A robot's gripper holds cylinder heads between two bars, one on each side. Please design the bar.

It sits crosswise in the eye of a bought clamp arm. The eye is 28.05 mm in diameter and 24 mm wide, and an M8 set screw presses on the bar in the middle of the eye. The arm pushes the bar against the casting with 1.9 kN.

The castings weigh 20 kg. Their sides are rough and up to 240 mm long, centred on the arm, with a notch in the middle that clears the eye. They may touch the bar anywhere else along that length, even at one end only. Nothing limits the bar's length beyond the casting. Coolant and iron dust are always present. With two in each gripper, we need 80 a year.

The eye sets the diameter, so the bar is 28 mm bright C45, which slides in with 0.05 mm of play. It needs only facing and a 0.5 mm chamfer at each end. A plain round bar also meets a rough casting along a line, whatever angle the arm stops at.

It is 270 mm long, 15 mm more than the casting at each end, so no sharp bar end digs into the side.

The worst case is the whole 1.9 kN at one end of the casting, 108 mm from the eye. That bends the bar with 1900 × 108 / 2155 = 95 MPa, well below what C45 bears. With the push shared between both ends, each gives by less than 0.1 mm.

There is no flat or hole for the set screw, so the bar can be turned to a fresh line when it wears. It is left bare, since rough castings would soon rub a plating off.

The model, in CadQuery:

```python
"""Jaw bar."""

import cadquery as cq

LEAD_IN = 0.5
JAW_D = 28
JAW_L = 270

# a plain bar with the edges broken
result = cq.Workplane("XY").circle(JAW_D / 2).extrude(JAW_L / 2, both=True).faces("|Z").chamfer(LEAD_IN)
```
